A two-finger gripper is built on this piece, at the end of a small robot arm. Heights run from the wrist hub's face, other sizes from the hand's turning axis. The hub, 24 mm across, takes M3 screws 7 mm in front and behind; 3 mm dowels stand 3.5 mm out of it, 7 mm left and right. Finger cranks pivot 12 mm left and right at 19.5 mm height, links 5.8 mm left and right at 39.7 mm, on M3 screws, all but the left crank, which sits on a gearmotor's shaft. Links run in front and behind, 2.7 mm from the mid-plane, and the fingers between them are 5 mm thick. A 12 x 10 mm gearmotor with a 4 mm collar round its shaft and face screws 9 mm apart drives the left crank from behind, with up to 0.24 N m. A sensor bracket in front needs M2 threads 11.5 and 18.3 mm left, at 8.2 mm. An 8.5 mm cable is tied 17.7 mm left, 27.8 mm in front. Ten a year.

The links lie on both sides of palm and fingers alike, so the upright plate is 5 mm thick, like the fingers. It is 49.4 mm wide at the cranks and narrows to 14 mm above the link pivots, which leaves the fingers room to close.

It stands on a round flange, 50 mm across and 4 mm thick, with two screw holes and two dowel holes for the hub.

The gearmotor sits in a sleeve on the back, a 12.2 x 10.2 mm pocket with walls of about 2 mm that takes the motor's reaction. In front of it 3.5 mm of plate remains, with counterbores for the two tiny face screws. Two 3 mm holes take M2 inserts for the bracket.

A small post on the flange's edge, with a rounded back and an ear below, gives the cable tie something to grip.

The palm is printed in PLA, flange down. Holes across the layers come out oval, so the pivots are drilled to 3.2 mm afterwards.

The model, in CadQuery:

```python
"""Palm. The hub's face lies at z = 87.5, as z starts at the wrist's hinge axis; the hand turns about z, front is -y and left is -x."""

import cadquery as cq

PLAY = 0.2  # between printed faces that pass each other
PIVOT_HOLE = 3.2
DOWEL_L = 10
DOWEL_HOLE = 3.1
HORN_PCD = 14
N20_W = 12
N20_H = 10
N20_SCREWS = 9
CRANK_MODULE, CRANK_TEETH = 3, 8
HUB_DOWEL_DEPTH = 6.5
FLANGE_R, FLANGE_Z = 25, (87.5, 91.5)
ANCHOR_AT, ANCHOR_R, ANCHOR_T, ANCHOR_EAR, WRAP_D = 237.5, 33, 2.4, 1.6, 8.5  # a post on the flange, to which the black lead is tied
PALM_HALF, PALM_SHOULDER, PALM_TIP = 2.5, 117, (7, 132)
CRANK_PIVOT = (CRANK_MODULE * CRANK_TEETH / 2, 107)
LINK_PIVOT = (5.8, 127.2)
GRIP_MOTOR_Y = 1
GRIP_BOARD_Z = 103
GRIP_BOARD_HOLES = [(-0.5, 7.3), (6.3, 7.3)]

FLANGE_T = FLANGE_Z[1] - FLANGE_Z[0]
BRACKET_SCREWS = [(-CRANK_PIVOT[0] - a, GRIP_BOARD_Z - b) for a, b in GRIP_BOARD_HOLES]
MOTOR_PIVOT, IDLE_PIVOT = (-CRANK_PIVOT[0], CRANK_PIVOT[1]), CRANK_PIVOT
LINK_PIVOTS = [(-LINK_PIVOT[0], LINK_PIVOT[1]), LINK_PIVOT]
N20_HOLES = [(MOTOR_PIVOT[0] + k * N20_SCREWS / 2, MOTOR_PIVOT[1]) for k in (-1, 1)]

x, z = MOTOR_PIVOT
hub_face = cq.Workplane("XY", origin=(0, 0, FLANGE_Z[0]))
front = cq.Workplane("XZ", origin=(0, -PALM_HALF, 0))

half = [(FLANGE_R - 0.3, FLANGE_Z[1]), (FLANGE_R - 0.3, PALM_SHOULDER), PALM_TIP]
plate = (
    cq.Workplane("XZ")
    .polyline(half + [(-a, b) for a, b in half[::-1]])
    .close()
    .extrude(PALM_HALF, both=True)
    .edges("|Y")
    .edges("not <Z")
    .fillet(4)
)

r = (WRAP_D + PLAY) / 2
post = (  # its round back fills the cable tie's loop
    hub_face.center(ANCHOR_R - ANCHOR_T, 0)
    .circle(r)
    .extrude(FLANGE_T)
    .intersect(hub_face.center(ANCHOR_R - 2 * r, 0).rect(2 * r, 6).extrude(FLANGE_T))
)
ear = hub_face.center(ANCHOR_R - r - 3, 0).rect(6, 8).extrude(ANCHOR_EAR)
anchor = post.union(ear).rotate((0, 0, 0), (0, 0, 1), ANCHOR_AT)

# sleeve for the N20 gearmotor
sleeve = cq.Workplane("XY", origin=(x, 0, FLANGE_Z[1])).box(
    2 * 8.3, 12, z + 7.2 - FLANGE_Z[1], centered=(True, False, False)
)
motor = cq.Workplane("XY", origin=(x, GRIP_MOTOR_Y, z)).box(
    N20_W + 0.2, 12 - GRIP_MOTOR_Y, N20_H + 0.2, centered=(True, False, True)
)

palm = (
    hub_face.circle(FLANGE_R)
    .extrude(FLANGE_T)
    .union(anchor)
    .union(plate)
    .union(sleeve)
    .cut(motor)
)

palm = (
    palm.copyWorkplane(front)
    .pushPoints([MOTOR_PIVOT])
    .hole(4.2, 2 * PALM_HALF)
    .pushPoints(N20_HOLES)
    .cboreHole(1.8, 3.4, 1.7, 2 * PALM_HALF)
    .pushPoints([IDLE_PIVOT, *LINK_PIVOTS])
    .hole(PIVOT_HOLE, 2 * PALM_HALF)
    .pushPoints(BRACKET_SCREWS)
    .hole(3, PALM_HALF + 5)
)

palm = (
    palm.copyWorkplane(hub_face)
    .pushPoints([(0, -HORN_PCD / 2), (0, HORN_PCD / 2)])
    .circle(PIVOT_HOLE / 2)
    .cutBlind(FLANGE_T)
    # two dowels locate it on the hub
    .pushPoints([(-HORN_PCD / 2, 0), (HORN_PCD / 2, 0)])
    .circle(DOWEL_HOLE / 2)
    .cutBlind(DOWEL_L - HUB_DOWEL_DEPTH + PLAY)
)

result = palm
```
